A lid for the sealed inverter case of a servo motor, carrying all its sockets. Positions: millimetres behind the mounting face, sideways; heights above the shaft axis.

- Case rim at height 90, 17 to 209 back, 138 wide; M4 threads in lugs at (36, 110, 184; ±58). A 1 mm rubber gasket is to be held at 0.8, and the joint must earth the lid.
- Boards below reach height 105.2; bus wires between them arch to 113. Less than 38 back there is only the lower board, 95.6 high, with a notch 16 wide that reaches to 31 back, under the earth stud.
- Two hybrid sockets at (70, ±25.5): foot 46 × 35, gasket face at 116.2, M3 screws ±18 and ±13.6 from centre, insert 36 × 15 passing through.
- M12 socket at (174, 0): M14 barrel, 17 mm square flange seated at 122. M8 sockets at (196.5, ±30): M10 barrels, 13 mm flanges seated at 117. None may turn.
- M5 earth stud at (23, 0).
- Rear air plate: M3 at ±61, height 106.
- IP65; 3,000 a year.

The sockets sit at different heights, so the lid's roof is stepped to meet them: 111 mm at the shoulder, 120 mm at the rear deck, and 125 mm on a pad for the M12 socket. The roof is 3 mm thick. Die-cast A380 makes these steps, two socket pedestals and all bosses at once, and milling finishes the gaskets' faces. The round sockets seal with O-rings in their flanges, on seats left as cast.

The rim's gasket face is cut 0.8 mm above the plane in which the lid meets the case's six lugs. Metal meets metal there, which sets the gasket's squeeze at 20 percent and earths the lid.

Ribs inside stand on either side of each round socket's square flange and stop it turning when its nut is tightened. The pedestals are milled flat at 116.2 mm, with M3 threads round each opening. The earth stud's thread is blind, 11.5 mm deep, in a boss of its own, so it makes no leak.

The lid's screw heads are sunk in wells, on seats 5.5 mm below the shoulder. The screws pass inside the gasket, so each needs a bonded seal washer under its head, 7.2 mm across and 1 mm thick; without it, water gets into the case along the screw.

CAD program (CadQuery, mm):

```python
"""Drive lid. x runs forward from the mounting face, so places behind it are negative; z is the height above the shaft axis."""

import math
import cadquery as cq

PITCH = {3: 0.5, 4: 0.7, 5: 0.8, 8: 1.25}  # ISO coarse threads
CLEAR = {3: 3.4, 4: 4.5, 5: 5.5}  # clearance holes
STOCK = 0.5
DRAFT, DRAFT_IN = 1.5, 3  # die castings, outside and inside
GASKET_GAP = 0.8
BULGE = 0.5
FRAME = 142
RIB_T = 3
BOSS_D = 10
DRIVE_FRONT, DRIVE_BACK, DRIVE_R = -17, -209, 10
SEAM, SHOULDER, DECK = 90, 111, 120
DRIVE_W = 138
DECK_W = 104
RIM = 4
WALL = 3
LID_STOPS = (DRIVE_BACK + 2 * RIM, DRIVE_FRONT - DRIVE_R, DRIVE_W - 2 * (RIM + BULGE))  # within this, the lid's lugs bear on the housing's
DECK_FRONT, CHEEK_FRONT = -95, -77
PAD_FOOT, PAD_CROWN, PAD_TOP, PAD_W = (-189.5, -145), (-188, -148), 125, 38
STUD_X = -23
M12_AT = (-174, 0)
M12_TOP = 136
M8_X = -196.5
M8_Y = 30
M12_BARREL, M8_BARREL, M12_FLANGE, M8_FLANGE = 14, 10, 17, 13  # panel threads; the square flanges lie between ribs of the lid, against turning
SOCKET_X, SOCKET_Z = -70, 117
SOCKET_Y = 25.5
SOCKET_FOOT = (46, 35, 4.5)
SOCKET_WAY = (36, 15)
SOCKET_SCREW = (18, 13.6)
SHELL_FLOAT = 0.6
LID_WAY = [size + 2 * SHELL_FLOAT + 1 for size in SOCKET_WAY]
HEAD_ROOM = 8  # spot faces for the M4 heads


def mirrored(spots):
    return [(a, side * b) for a, b in spots for side in (-1, 1)]


def across(spots):
    return [(side * a, b) for a, b in spots for side in (-1, 1)]


LID_SCREWS = mirrored([(-36, 58), (-110, 58), (-184, 58)])
PLATE_UPPER = across([(61, 106)])
SOCKETS = mirrored([(SOCKET_X, SOCKET_Y)])
M8S = mirrored([(M8_X, M8_Y)])
SOCKET_HOLES = mirrored(across([SOCKET_SCREW]))
SOCKET_SCREWS = [(x + a, y + b) for x, y in SOCKETS for a, b in SOCKET_HOLES]
THREAD = {"shield": 11, "cover": 13, "drive": 12, "cap": 9, "lid": 9.7, "module": 7, "post": 7, "earth": 9.2, "plate": 7, "socket": 5.6, "stud": 11.5}  # depths


def prism(sketch, start, end, draft=0):
    """A sketch extruded from one level to another, narrowing by the draft."""
    feature = cq.Workplane("XY").placeSketch(sketch).extrude(abs(end - start), taper=draft)
    if end < start:
        feature = feature.mirror("XY")
    return feature.translate((0, 0, start))


def discs(spots, d):
    return cq.Sketch().push(spots).circle(d / 2).reset()


def tiles(spots, length, width, radius):
    tile = cq.Sketch().rect(length, width).vertices().fillet(radius).reset()
    return cq.Sketch().push(spots).each(lambda spot: tile.moved(spot)).reset()


def plan(back, front, width, back_r, front_r=None):
    """A rectangle from back to front, centred across, with rounded corners."""
    return (
        cq.Sketch()
        .push([((back + front) / 2, 0)])
        .rect(front - back, width)
        .reset()
        .vertices("<X")
        .fillet(back_r)
        .reset()
        .vertices(">X")
        .fillet(front_r or back_r)
        .reset()
    )


def holes(spots, d, start, end, on="XY"):
    return cq.Workplane(on).workplane(offset=start).pushPoints(spots).circle(d / 2).extrude(end - start)


def tapped(spots, d, level, depth, on="XY"):
    """Blind threads, with the tap drill two pitches deeper; the sign of depth is their way."""
    core, floor = d - PITCH[d], level + depth + math.copysign(2 * PITCH[d], depth)
    return holes(spots, d, level, level + depth, on).union(holes(spots, core, level, floor, on))


CAST_BACK = DRIVE_BACK - 1.2  # the rear faces are milled flat
PLATE_BOSS = DRIVE_BACK + 11


def lid_bosses():
    """Six lugs that reach in from the side walls."""
    spots = [(x, y + math.copysign(BOSS_D, y)) for x, y in LID_SCREWS]
    return cq.Sketch().push(spots).slot(2 * BOSS_D, BOSS_D - 1, 90).reset()


def drive_opening():
    return plan(DRIVE_BACK + RIM, DRIVE_FRONT - RIM, DRIVE_W - 2 * RIM, 2, DRIVE_R - RIM)


def drive_room():
    wall = DRIVE_W / 2 - RIM
    back = min(x for x, _ in LID_SCREWS) - BOSS_D / 2
    front = max(x for x, _ in LID_SCREWS) + BOSS_D / 2
    right, left = [
        cq.selectors.BoxSelector((back, side * (wall - 0.01), -1), (front, side * (wall + 0.01), 1))
        for side in (-1, 1)
    ]
    return drive_opening().face(lid_bosses(), mode="s").reset().vertices(right + left).fillet(2).reset()


PEDESTAL = SOCKET_Z - GASKET_GAP
LID_SEAT = SHOULDER - 5.5


def drive_lid_casting():
    low, roof = SEAM - STOCK, SHOULDER - WALL
    deck = plan(CAST_BACK + 0.55, CHEEK_FRONT, DECK_W, 0.4, 1.2).face(plan(DECK_FRONT, 0, DECK_W - 2 * WALL, 1), mode="s")
    pocket = tiles([(0, 0)], SOCKET_FOOT[0] - 2 * WALL, SOCKET_FOOT[1] - 2 * WALL, 2).face(
        tiles([(x + math.copysign(4, x), y + math.copysign(4, y)) for x, y in SOCKET_HOLES], 15, 15, 3.5), mode="s"
    )

    room = prism(drive_room(), low, roof, 2.3).edges(">Z").fillet(1)
    room = (
        room.union(prism(plan(DRIVE_BACK + RIM + 0.7, DECK_FRONT - WALL, DECK_W - 2 * WALL, 2), roof - 2, DECK - WALL, DRAFT_IN))
        .edges(">Z")
        .fillet(0.8)
    )
    room = room.union(prism(plan(PAD_CROWN[0] + 2, PAD_CROWN[1] - 2, PAD_W - 8, 3), DECK - WALL, PAD_TOP - WALL, 5))
    for spots, flange, seat in (([M12_AT], M12_FLANGE, PAD_TOP - WALL), (M8S, M8_FLANGE, DECK - WALL)):
        ribs = [(x, y + side * (flange + RIB_T + 0.2) / 2) for x, y in spots for side in (-1, 1)]
        room = room.cut(prism(tiles(ribs, flange - 2, RIB_T, 1), seat + 1, seat - 2, DRAFT_IN))
    for x, y in SOCKETS:
        room = room.union(prism(pocket, roof, PEDESTAL - WALL, 5).translate((x, y, 0)))
    room = room.cut(prism(tiles([(STUD_X + 5, 0)], 20, 10, 4.9), roof + 1, SHOULDER - THREAD["stud"] - 3.4, DRAFT_IN))
    plate_bosses = tiles([(DRIVE_BACK, y + math.copysign(4, y)) for y, _ in PLATE_UPPER], 2 * (PLATE_BOSS - DRIVE_BACK), 15, 2)
    room = room.cut(prism(plate_bosses, roof + 1, PLATE_UPPER[0][1] - 3.2, DRAFT_IN))

    pad = (
        cq.Workplane("XY")
        .placeSketch(
            plan(*PAD_FOOT, PAD_W, 5).moved(cq.Location(cq.Vector(0, 0, DECK))),
            plan(*PAD_CROWN, PAD_W - 3, 4).moved(cq.Location(cq.Vector(0, 0, PAD_TOP))),
        )
        .loft()
    )
    casting = prism(plan(CAST_BACK, DRIVE_FRONT, DRIVE_W, 1, DRIVE_R), low, SHOULDER, DRAFT).edges(">Z").chamfer(0.4)
    casting = casting.union(prism(deck, SHOULDER - 0.6, DECK, DRAFT)).union(pad).edges(">Z").fillet(1)
    return (
        casting.union(prism(tiles([(x - 1, y) for x, y in SOCKETS], SOCKET_FOOT[0] + 5, SOCKET_FOOT[1] + 0.6, 2), SHOULDER, PEDESTAL + STOCK, DRAFT_IN))
        .cut(room)
        .cut(prism(tiles(SOCKETS, *LID_WAY, 2), PEDESTAL - WALL, PEDESTAL + STOCK, 5))
        .cut(prism(discs(LID_SCREWS, 8.6), SHOULDER, LID_SEAT + STOCK, 5))
        .cut(prism(discs(LID_SCREWS, 4.4), low, LID_SEAT + STOCK, 2.4))
        .cut(prism(discs([(STUD_X, 0)], 3.9), SHOULDER, SHOULDER - THREAD["stud"], DRAFT_IN))
    )


# the gasket's face lies above the six lugs, which set its squeeze and earth the lid
gasket_face = plan(CAST_BACK, 0, 2 * FRAME, 1).face(plan(*LID_STOPS, 1), mode="s")

lid = (
    drive_lid_casting()
    .intersect(prism(plan(DRIVE_BACK, 0, 2 * FRAME, 1), SEAM, M12_TOP))
    .cut(prism(gasket_face, SEAM, SEAM + GASKET_GAP))
    .cut(prism(plan(DECK_FRONT + 0.5, 0, DECK_W - 3 * WALL, 1), PEDESTAL, DECK))
    .cut(holes(LID_SCREWS, CLEAR[4], SEAM, SHOULDER))
    .cut(holes(LID_SCREWS, HEAD_ROOM, LID_SEAT, SHOULDER))
    .cut(holes([M12_AT], M12_BARREL + 0.25, SHOULDER, PAD_TOP))
    .cut(holes(M8S, M8_BARREL + 0.25, SHOULDER, DECK))
    .cut(tapped(SOCKET_SCREWS, 3, PEDESTAL, -THREAD["socket"]))
    .cut(tapped([(STUD_X, 0)], 5, SHOULDER, -THREAD["stud"]))
    .cut(tapped(PLATE_UPPER, 3, DRIVE_BACK, THREAD["plate"], "YZ"))
)

result = lid
```
